- Purpose: an upright mounting face on the side of a tabletop stand. Two brackets hang on its outside and can be moved along it by hand.
- Datum: the centre of the inner face; y runs lengthwise, z up.
- Supports: four 30 x 30 mm stubs end on the inner face at y ±85 and z 0 and +30. An M6 screw stands in each, with a flanged head 13.6 mm wide that leaves 2.1 mm under it. These screws are in place before the plate arrives and are tightened afterwards with a 4 mm key from outside.
- The plate must come to rest at the same place every time.
- Brackets: each is held by a steel bar 68 mm long and 13 mm wide with a 7.8 mm neck, and puts up to 10 N m on the plate.
- Touched by visitors. 50 a year.

Brackets that slide call for T-slots, and stock 15 x 120 profile in 6063-T6 has four outside and three inside. I saw it to 200 mm, drill it, tumble it for the hands that touch it, and anodise it.

The inner slots at z 0 and +30 take the standing screw heads. The plate is offered up 23 mm to one side. Two heads then lie beyond the open slot ends, and the other two enter through 15 mm holes at y −62. It slides home until a 4 mm dowel meets the side of an upper stub. The dowel's reamed 3.98 mm hole is at y 68, z 18, between two inner slots, where about 6 mm of metal is left to grip it.

Four 6 mm holes go right through at y ±85 for the key. They come out on the lands between the outer slots, so they don't interrupt a bracket's travel.

The part in build123d (millimetres):

```python
"""Side plate. The origin is in mid-thickness, 7.5 outward from the brief's datum; x runs up (the brief's z), y outward and z lengthwise (the brief's y)."""

import functools
from build123d import *

SIDES = (-1, 1)
STOP_D = 4
STOP_PRESS = 3.98
PROFILE = 30
SLOT_MOUTH, SLOT_LIP, SLOT_WIDE, SLOT_KNEE, SLOT_DEEP, SLOT_FLOOR = 8.2, 2.1, 16.6, 4.6, 9, 8  # slot 8 of the 30 series
SLOT_ROUND = 0.5
POST_Y = 85
KEY_HOLE = 6  # lets a hexagon key reach a screw head inside a slot
PLATE_T, PLATE_H, PLATE_L = 15, 120, 200
PLATE_VOID = 4
HEAD_WAY, PLATE_SLIDE = 15, 23  # a side plate goes on over the tie screws' heads, and slides so far to its stop pin
PLATE_STOP = (18, POST_Y - (PROFILE + STOP_D) / 2)  # meets the side of an upper stub
OUTER_SLOTS = [(1.5 - k) * PROFILE for k in range(4)]
INNER_SLOTS = [(1 - k) * PROFILE for k in range(3)]


def slot_outline(opened=True):
    """A T-slot under a face that lies on y = 0; a closed one is a void behind the skin."""
    half = [(SLOT_WIDE / 2, -SLOT_LIP), (SLOT_WIDE / 2, -SLOT_KNEE), (SLOT_FLOOR / 2, -SLOT_DEEP)]
    if opened:
        half = [(SLOT_MOUTH / 2, 1), (SLOT_MOUTH / 2, -SLOT_LIP), *half]
    with BuildSketch() as slot:
        Polygon(*[(-x, y) for x, y in half], *half[::-1], align=None)
        fillet(slot.vertices().filter_by(lambda v: v.Y < 0), SLOT_ROUND)
    return slot.sketch


@functools.cache
def plate_section():
    """15 x 120 with four slots toward +y and three toward -y."""
    with BuildSketch() as section:
        RectangleRounded(PLATE_H, PLATE_T, 1)
        for x in OUTER_SLOTS:
            add(Pos(x, PLATE_T / 2) * slot_outline(), mode=Mode.SUBTRACT)
        for x in INNER_SLOTS:
            add(Pos(x, -PLATE_T / 2) * Rot(0, 0, 180) * slot_outline(), mode=Mode.SUBTRACT)
        with Locations(*[(s * (PLATE_H / 2 - PLATE_VOID), -PLATE_VOID / 2) for s in SIDES]):
            SlotOverall(1.8 * PLATE_VOID, PLATE_VOID, rotation=90, mode=Mode.SUBTRACT)
    return section.sketch


with BuildPart() as plate:
    extrude(plate_section(), amount=PLATE_L / 2, both=True)
    with Locations(*[Plane((x, 0, s * POST_Y), z_dir=(0, 1, 0)) for x in INNER_SLOTS[:2] for s in SIDES]):
        Hole(KEY_HOLE / 2)
    with Locations(*[Plane((x, -PLATE_T / 2, PLATE_SLIDE - POST_Y), z_dir=(0, -1, 0)) for x in INNER_SLOTS[:2]]):
        Hole(HEAD_WAY / 2, SLOT_KNEE)
    with Locations(Plane((PLATE_STOP[0], -PLATE_T / 2, PLATE_STOP[1]), z_dir=(0, -1, 0))):
        Hole(STOP_PRESS / 2, PLATE_T - SLOT_KNEE)

result = plate.part
```
